- What it does: encloses the first gear stage of a swivelling wheel drive, holds its oil, and passes the wheel's load (6 kN, 330 N m peak) from the gear leg below to the swivel plate above.
- Datum: steering axis, at the joint with the gear leg (z = 0).
- Motor pinion, 40 over its teeth, on the steering axis, z = 20 to 42.
- Spur wheel, 172 over its teeth, axis at y = 102, z = 22 to 40.
- Gear leg below: four M10 cap screws at x = ±36, y = 76 and 126; 8 mm dowel at x = 40, y = 102; oil passage at x = -40. Its 47 mm upper bearing cup and a shim stand up to z = 5.
- Swivel plate above at z = 50: ten M8, six on radius 99 about the spur wheel and four on radius 48 about the pinion; two 6 mm dowels.
- Level plug M16 x 1.5 at z = 32; the oil stands at the lower edge of its hole, z = 25. Breather M10 x 1.
- Keep within 220 mm of the steering axis. 60 a year.

Two gears of very different size suggest a pear-shaped box: radius 108 round the spur wheel, 58 round the pinion, joined by tangents. At 60 a year it is milled from a flame-cut S355 blank, with no pattern to pay for and no porosity to leak.

The rooms have radii of 90 and 38, which leaves 4 mm past the spur wheel's teeth. The 18 mm wall holds the M8 clearance holes with 4.5 mm on each side. The floor is 10 thick, so the M10 heads on it end at z = 20, 2 under the spur wheel.

The bearing cup doubles as the pilot: a 47.02 bore, 5 deep, centres the case on the gear leg, and the 8 mm dowel clocks it. Facing and boring about the spur wheel's axis take two set-ups, as the rooms open upward and the pilot downward: the case is turned over once and trued on the 40 mm hole between them. A flat at each end of the pear gives the level plug and the breather a sealing face.

The part in CadQuery (millimetres):

```python
"""Spur case. Heights count from the floor that the truck stands on: the joint with the gear leg, the brief's z = 0, is at 258 here. Both stages share 1.5 litres of gear oil, up to the level plug, where the spur gears dip into it. Both joint faces get a liquid gasket."""

import math
import cadquery as cq

SIDES = (-1, 1)
CLEAR = {3: 3.4, 4: 4.5, 5: 5.5, 6: 6.6, 8: 9, 10: 11, 12: 13.5, 14: 15.5}  # ISO 273, medium


def polar(r, degrees, centre=(0, 0)):
    return centre[0] + r * math.cos(math.radians(degrees)), centre[1] + r * math.sin(math.radians(degrees))


def grid(u, v, du, dv):
    return [(u + a * du / 2, v + b * dv / 2) for a in SIDES for b in SIDES]


SPUR_M = 2
MOTOR_TEETH = 18
SPUR_TEETH = 84
SHIM_T = 1  # as drawn; each shim is picked at assembly
LAY_Y = SPUR_M * (MOTOR_TEETH + SPUR_TEETH) / 2  # the spur wheel's axis
TAPER_30204 = (20, 47, 15.25, 14, 12)
OIL_PLUG_D = 16
OIL_WAY_D = 9
LEG_FACE_Z = 258
LAY_CAP_Z = 262
CASE_FLOOR_Z = 268
CASE_TOP = 308
LAY_BORE = TAPER_30204[1] + 0.02  # the bearing cups of the spur wheel's shaft slide in bores of this size, each against a shim
CASE_R = 108
CASE_NOSE_R = 58
CASE_ROOM = 90
CASE_NOSE_ROOM = 38
LEG_BOLTS = grid(0, LAY_Y - 1, 72, 50)
LEG_DOWEL = (40, LAY_Y)
LEG_DOWEL_D = 8
OIL_WAY = (-LEG_DOWEL[0], LAY_Y)
LEVEL_PLUG_AT, BREATHER_AT, BREATHER_D = (0, LAY_Y + CASE_R - 1, 290), (0, 1.5 - CASE_NOSE_R, 299), 10  # each on a flat of the spur case
CASE_BOLTS = [polar(99, a, (0, LAY_Y)) for a in range(0, 181, 36)] + [polar(48, a) for a in (180, 235, 305, 360)]
CASE_DOWELS = [polar(99, a, (0, LAY_Y)) for a in (18, 162)]
DOWEL_SLIP = 6.03


def plan(z):
    return cq.Workplane("XY", origin=(0, 0, z))


def pear(plane, r0, r1, distance):
    """Two circles, at the origin and at distance along v, joined by their tangents."""
    lean = math.degrees(math.asin((r0 - r1) / distance))
    u0, v0 = polar(r0, lean)
    u1, v1 = polar(r1, lean, (0, distance))
    return (
        plane.moveTo(u0, v0)
        .lineTo(u1, v1)
        .threePointArc((0, distance + r1), (-u1, v1))
        .lineTo(-u0, v0)
        .threePointArc((0, -r0), (u0, v0))
        .close()
    )


flats = (
    plan(LEG_FACE_Z)
    .center(0, (BREATHER_AT[1] + LEVEL_PLUG_AT[1]) / 2)
    .rect(3 * CASE_R, LEVEL_PLUG_AT[1] - BREATHER_AT[1])
    .extrude(CASE_TOP - LEG_FACE_Z)
)

case = pear(plan(LEG_FACE_Z), CASE_NOSE_R, CASE_R, LAY_Y).extrude(CASE_TOP - LEG_FACE_Z).intersect(flats)
case = (
    case.copyWorkplane(plan(CASE_FLOOR_Z))
    .circle(CASE_NOSE_ROOM)
    .cutBlind(CASE_TOP - CASE_FLOOR_Z)
    .moveTo(0, LAY_Y)
    .circle(CASE_ROOM)
    .cutBlind(CASE_TOP - CASE_FLOOR_Z)
)
case = (
    case.copyWorkplane(plan(LEG_FACE_Z))
    .moveTo(0, LAY_Y)
    .circle(LAY_BORE / 2)
    .cutBlind(LAY_CAP_Z + SHIM_T - LEG_FACE_Z)  # the upper bearing is its pilot
)
case = case.copyWorkplane(cq.Workplane("ZX", origin=LEVEL_PLUG_AT)).hole(OIL_PLUG_D, CASE_R - CASE_ROOM + 2)
case = case.copyWorkplane(cq.Workplane("XZ", origin=BREATHER_AT)).hole(BREATHER_D, CASE_NOSE_R - CASE_NOSE_ROOM + 2)
case = (
    case.copyWorkplane(plan(CASE_TOP))
    .pushPoints([(0, LAY_Y)])
    .hole(40)
    .pushPoints([OIL_WAY])
    .hole(OIL_WAY_D)
    .pushPoints(LEG_BOLTS)
    .hole(CLEAR[10])
    .pushPoints(CASE_BOLTS)
    .hole(CLEAR[8])
    .pushPoints(CASE_DOWELS)
    .hole(DOWEL_SLIP)
    .pushPoints([LEG_DOWEL])
    .hole(LEG_DOWEL_D + 0.03)  # with the pilot, it sets the wheel true to the steering
)

result = case
```
